A change-over carrier of cast epoxy stands still round a glass-epoxy shaft of 100 mm while the shaft steps 36° in about a fifth of a second, and now and then it swings 32° itself; a bush at each end must guide it, in transformer oil at up to 100 °C and in a high-voltage field where loose metal isn't allowed. The carrier is 122 mm outside, with a seat of 108 mm bore and 21 mm depth in each end. Measured from the carrier's end faces, the lower bush rests on a 132 mm collar 3 mm below and carries an estimated 4 kg, while at the top the shaft's full diameter stops 4 mm short of the end and a wheel turns 4 mm beyond it. The drive pushes sideways with about 126 N, and 600 bushes are needed a year, all to one drawing.

What matters here is a bearing that insulates, survives oil at 100 °C and doesn't score a glass-epoxy shaft. PEEK does all three, and at 600 a year I turn the bush from tube.

The bore is 100.4, which gives 0.4 of play. From 20 to 100 °C the shaft grows about 100 × 80 × 15e-6 = 0.12 mm, so it stays free. The load is small: even on the 16 mm of shaft that the upper bush covers, 126 N / (100 × 16) is 0.08 MPa.

The body is 107.9 outside and 20 long. That leaves 0.1 in the seat for a bond line and 1 mm at its floor, and a tapered end leads it in. A flange of 122 by 3 covers the carrier's end face. At the bottom it is the thrust washer on the collar; at the top it stays 1 mm below the turning wheel, so one shape serves both ends.

The model, in OpenSCAD:

```openscad
// Selector bush.

$fn = 180;

SHAFT_R = 50;
SLEEVE_R = 61;
SLEEVE_BORE_R = 54;
BUSH_LIP = 3;

// Half a section as [radius, height], revolved about z.
rotate_extrude()
    polygon([
        [SHAFT_R + 0.2, -BUSH_LIP],
        [SLEEVE_R, -BUSH_LIP],
        [SLEEVE_R, 0],
        [SLEEVE_BORE_R - 0.05, 0],
        [SLEEVE_BORE_R - 0.05, 18],
        [SLEEVE_BORE_R - 0.7, 20],
        [SHAFT_R + 0.2, 20]
    ]);
```
